Shaft for a servo motor, 8,000 rpm, 2.5 Nm peak, 10,000 a year. All stations are z in mm behind the mounting face.

- Customer's coupling or pulley: plain end 9 k6, z −20 to 0; 370 N radially at z −10, 74 N axially.
- Front bearing 12 × 28 × 8 at z 4.5 to 12.5, k5, fixed both ways; a 1 mm circlip holds its front.
- Rotor: bore 12.95, z 19 to 67; its core has a key 1.95 wide, 0.4 high. It goes on from the rear, against a shoulder.
- Brake hub: bore 11.95, z 72.7 to 77.7, from the rear.
- Rear bearing 10 × 26 × 8 at z 95.5 to 103.5, k5, with a 1 mm circlip behind.
- Encoder: 1:3 taper, 6.5 mm at its mouth, z 107.4; an M3 screw reaches 11 mm in.

The rotor's running gap is 0.4 mm.

Rotor, brake hub and rear bearing come on from behind, so the diameters fall toward the rear: 15, 13, 12 and 10 mm. The 15 mm collar is the shoulder for both front bearing and rotor. Behind the rotor and hub seats the shaft drops to 12.8 and 11.8 mm, so each bore slides freely until its own seat.

It is turned from quenched and tempered 42CrMo4. The 13 and 12 mm seats are knurled for their press fits, and the journals are ground in one holding.

At the step behind the 9 mm end, 370 N × 12 mm gives 62 MPa. Between bearings 91 mm apart the same load bends the 13 mm part by about 0.013 mm, little against a 0.4 mm gap.

The keyway, 2 × 0.45 mm, runs out behind the rotor seat, so the core's key enters from the rear. The tapered socket is 7 mm deep, with an M3 thread at its bottom.

The model, in build123d:

```python
"""Shaft."""

from math import radians, tan
from build123d import *

LEAD = 0.3  # lead-in chamfers
FRONT_BEARING = (12, 17.1, 28, 8)  # 6001: bore, inner ring, outside, width
FRONT_BEARING_Y = 4.5
FRONT_SEAT_END = FRONT_BEARING_Y + FRONT_BEARING[3]
SHEET, LAYERS = 0.5, 88  # two stacks of 22
STACK = SHEET * LAYERS
STACK_Y = 21
STACK_END = STACK_Y + STACK
SHAFT_D, SHAFT_L, SHAFT_CHAMFER = 9, 20, 0.5
JOURNAL_Y, COLLAR_D = 2, 15
CORE_SEAT = 13
KEYWAY = (2, 0.45)
BALANCE_T = 2
HUB_SEAT = 12  # knurled
REAR_BEARING = (10, 15.1, 26, 8)  # 6000
REAR_BEARING_Y = 95.5
REAR_SEAT_END = REAR_BEARING_Y + REAR_BEARING[3]
SHAFT_END = 107.4
GROUND_OVER = 0.005  # over the nominal size: k6 on the shaft end, k5 in both bearings
END_JOURNAL, FRONT_JOURNAL, REAR_JOURNAL = [nominal + GROUND_OVER for nominal in (SHAFT_D, FRONT_BEARING[0], REAR_BEARING[0])]
CLIP_W = 1.1
FRONT_CLIP_D = 11.5
REAR_CLIP_D = 9.6
TAPER_D, TAPER, TAPER_L = 6.5, 1 / 3, 7  # the encoder's 1:3 cone
SHAFT_THREAD, SHAFT_DRILL = 12.5, 14  # M3
HUB_Y, HUB_L = 72.7, 5


def outline_of(points, plane=Plane.XY):
    """A polygon whose corners are (x, y) or (x, y, radius)."""
    with BuildSketch(plane) as sketch:
        Polygon(*[p[:2] for p in points], align=None)
        for radius in {p[2] for p in points if len(p) > 2}:
            corners = [Vector(p[:2]) for p in points if p[2:] == (radius,)]
            fillet([v for v in sketch.vertices() if any((Vector(v) - c).length < 1e-4 for c in corners)], radius)
    return sketch.sketch


def half_section(points):
    """(radius, z) points, to revolve about z."""
    return outline_of(points, Plane.XZ)


def drilled(diameter, depth, core, bottom):
    """A blind hole down from z = 0: a thread or bore, then the drill's length and point."""
    point = core / 2 * tan(radians(20))
    step = [(diameter / 2, -depth), (core / 2, -depth)] if core < diameter else []
    with BuildPart() as hole:
        revolve(half_section([(0, 0), (diameter / 2, 0), *step, (core / 2, -bottom), (0, -bottom - point)]), Axis.Z)
    return hole.part


def ring(bore, outside, height):
    with BuildPart() as part:
        with BuildSketch():
            Circle(outside / 2)
            Circle(bore / 2, mode=Mode.SUBTRACT)
        extrude(amount=height)
    return part.part


COLLAR_END = STACK_Y - BALANCE_T
KNURL_END = STACK_END + BALANCE_T
SHAFT_FRONT = [(END_JOURNAL / 2 - SHAFT_CHAMFER, -SHAFT_L), (END_JOURNAL / 2, SHAFT_CHAMFER - SHAFT_L), (END_JOURNAL / 2, JOURNAL_Y), (FRONT_JOURNAL / 2 - LEAD, JOURNAL_Y),
               (FRONT_JOURNAL / 2, JOURNAL_Y + LEAD), (FRONT_JOURNAL / 2, FRONT_SEAT_END), (COLLAR_D / 2, FRONT_SEAT_END)]
SHAFT_REAR = [(REAR_JOURNAL / 2 - LEAD, SHAFT_END), (REAR_JOURNAL / 2, SHAFT_END - LEAD), (REAR_JOURNAL / 2, REAR_BEARING_Y),
              (HUB_SEAT / 2 - 0.1, REAR_BEARING_Y), (HUB_SEAT / 2 - 0.1, HUB_Y + HUB_L + 1), (HUB_SEAT / 2, HUB_Y + HUB_L), (HUB_SEAT / 2, HUB_Y),
              (CORE_SEAT / 2 - 0.1, HUB_Y), (CORE_SEAT / 2 - 0.1, KNURL_END + 1), (CORE_SEAT / 2, KNURL_END), (CORE_SEAT / 2, COLLAR_END), (COLLAR_D / 2, COLLAR_END)]
SHAFT_CONE = [(TAPER_D / 2, SHAFT_END), ((TAPER_D - TAPER * TAPER_L) / 2, SHAFT_END - TAPER_L)]
SHAFT_GROOVES = [(FRONT_CLIP_D, FRONT_BEARING_Y - CLIP_W), (REAR_CLIP_D, REAR_SEAT_END)]

with BuildPart() as shaft:
    revolve(half_section([(0, -SHAFT_L), *SHAFT_FRONT, *SHAFT_REAR[::-1], *SHAFT_CONE, (0, SHAFT_END - TAPER_L)]), Axis.Z)
    for bottom, start in SHAFT_GROOVES:
        with Locations((0, 0, start)):
            add(ring(bottom, COLLAR_D, CLIP_W), mode=Mode.SUBTRACT)
    with Locations((0, 0, SHAFT_END)):
        add(drilled(3, SHAFT_THREAD, 2.5, SHAFT_DRILL), mode=Mode.SUBTRACT)
    with BuildSketch(Plane.YZ.offset(CORE_SEAT / 2 - KEYWAY[1])):
        with Locations((0, (STACK_Y + HUB_Y) / 2)):
            SlotCenterToCenter(HUB_Y - STACK_Y, KEYWAY[0], rotation=90)
    extrude(amount=2 * KEYWAY[1], mode=Mode.SUBTRACT)

result = shaft.part
```
